A bank of vacuum valves rides on a robot's elbow, fixed to the side of a hollow rail, and needs something between the two. The datum is midway between two 4.5 mm holes in the rail's side wall, 80 mm apart along the rail. The wall is 4 mm thick, and screws can be put in only from inside the rail. The bank weighs 0.52 kg and measures 56 mm along the rail and 108 mm upright. Its middle lies 7 mm below the datum, and it is fixed by two M4 screws 98 mm apart, one above the other, through its 12 mm base. Allow 3 g, about 15 N, plus the tug of its tubes. The rail, 20 mm high, lies flat against the back. The air is dusty, and 1,500 sets are needed yearly.

Nuts would fit at both joints, but they are four more loose pieces to hold while the screws are driven. So the plate itself carries all four M4 threads.

That sets its thickness. Four millimetres of S235 give nearly six turns of thread. An M4 x 8 screw through the 4 mm rail wall ends flush with the plate's front, and an M4 x 16 through the bank's 12 mm base ends flush with its back. For 15 N the plate is far stronger than it needs to be.

It measures 100 x 134 mm, with 14 mm corners. The rail's threads lie 40 mm to each side of the bank's middle, which is 1 mm off the plate's own, and 12 mm outside the bank's body, and the plate reaches past the bank on all four sides. It is laser cut, tapped, tumbled and powder coated, with no bends. The four threads are plugged while it is coated, as the powder would clog them.

CAD program (FreeCAD, mm):

```python
"""Valve plate. x runs along the rail and y upward; the datum midway between the rail's holes is at x = -11, y = 315. The back, against the rail, is at z = 0."""

import FreeCAD as App
import Part
from FreeCAD import Vector


def grid(us, vs):
    return [(u, v) for u in us for v in vs]


def both(size, about=0):
    return about - size, about + size


PLATE_T = 4
RAIL_SEAT = 305
RAIL_H = 20
VALVE_PLATE, VALVE_PLATE_SCREWS = (-62, 238, 38, 372, 14), grid((-51, 29), [RAIL_SEAT + RAIL_H / 2])
VALVE_AT = (-11, 308)
VALVE_SCREWS = grid([0], both(49))


def moved(places, by):
    return [(p[0] + by[0], p[1] + by[1]) for p in places]


taps = [(4, VALVE_PLATE_SCREWS + moved(VALVE_SCREWS, VALVE_AT))]  # thread and places

u0, v0, u1, v1, r = VALVE_PLATE
piece = Part.makeBox(u1 - u0, v1 - v0, PLATE_T, Vector(u0, v0, 0))
piece = piece.makeFillet(r, [e for e in piece.Edges if e.BoundBox.ZLength > PLATE_T / 2])
for d, places in taps:
    for x, y in places:
        piece = piece.cut(Part.makeCylinder(d / 2, PLATE_T + 2, Vector(x, y, -1)))

result = piece
Part.show(result)
```
